This is the cutting point of a cultivator tine, which undercuts weeds over a strip at least 130 mm wide. It sits under the sole of a steel foot that is 20 mm wide, 95 mm long and pitched 8° nose down; on the sole's centre line are two M8 threads, 15 and 65 mm from its rear end, and nothing may hang below the share to catch roots. A stone can hit anywhere along the cutting edge with 3.3 kN before the foot's overload release lets go, the soil is abrasive, and worn points are changed in the field, so beyond the 360 built into machines each year there are spares.

Abrasion chooses the material: 450 HB wear plate, 6 mm thick, left bare because soil would strip any paint at once.

The shape is an arrow 150 mm wide. Its edges sweep back at 34° from the direction of travel, so roots slide off. The tip stands 75 mm ahead of the sole, and the tail, 40 mm wide, ends flush with it.

A stone at a wing tip is the worst case: 3.3 kN × 75 mm = 248 Nm, which two screws 50 mm apart take with about 5 kN each. An M8 of class 10.9 shears at over 20 kN, so the release lets go first.

The screws are countersunk from below. Their heads need 4.5 mm of the 6 mm, and nothing hangs down.

The blank is laser-cut. Both leading edges are then ground on top at 25°, down to a land of 1 mm, since a knife edge would chip on stones.

The part in build123d (millimetres):

```python
"""Share."""

import math
from build123d import *

CLEAR = {3: 3.4, 4: 4.5, 5: 5.5, 6: 6.6, 8: 9, 10: 11, 12: 13.5, 16: 17.5, 20: 22}  # ISO 273
SUNK_HEAD = 17.92  # ISO 10642 M8
SHARE_HALF = 75
SHARE_L = 130
SHARE_WING = 20
SHARE_T = 6
SHARE_BEVEL = 25
SHARE_LAND = 1
SHARE_SCREWS, SHARE_TAIL = [(0, -5), (0, 45)], 60  # the share and the sole of its foot end together
Z = Vector(0, 0, 1)


def outline(points, radius=0, mode=Mode.ADD):
    """Adds a polygon to the sketch; radius is one for all corners, or one for each."""
    radii = radius if isinstance(radius, (list, tuple)) else [radius] * len(points)
    face = Face(Wire.make_polygon([(*p, 0) for p in points]))
    for r in set(radii) - {0}:
        face = face.fillet_2d(r, [v for v in face.vertices() if any(q == r and math.dist((v.X, v.Y), p) < 1e-6 for p, q in zip(points, radii))])
    add(face if face.normal_at().Z > 0 else -face, mode=mode)


def sides_of(points):
    return list(zip(points, [*points[1:], points[0]]))


SHARE_EDGE = [(-SHARE_HALF, 0), (0, -SHARE_L + 20), (SHARE_HALF, 0)]


def share_blank(edge, wing):
    """wing: its width along y at the tips."""
    half, tip = edge[-1]
    with BuildPart() as blank:
        with BuildSketch():
            outline([*edge, (half, tip + wing), (20, SHARE_TAIL), (-20, SHARE_TAIL), (-half, tip + wing)])
        extrude(amount=SHARE_T)
    return blank.part


edge = SHARE_EDGE
wing = SHARE_WING

with BuildPart() as share:
    add(share_blank(edge, wing))
    for a, b in sides_of(edge)[:2]:
        out = (Vector(b) - Vector(a)).normalized().cross(Z)
        split(bisect_by=Plane((*a, SHARE_LAND), z_dir=out * math.sin(math.radians(SHARE_BEVEL)) + Z * math.cos(math.radians(SHARE_BEVEL))), keep=Keep.BOTTOM)
    with Locations(Plane.XY.reverse()):
        with Locations(*((x, -y) for x, y in SHARE_SCREWS)):
            CounterSinkHole(CLEAR[8] / 2, SUNK_HEAD / 2, counter_sink_angle=90)

result = share.part
```
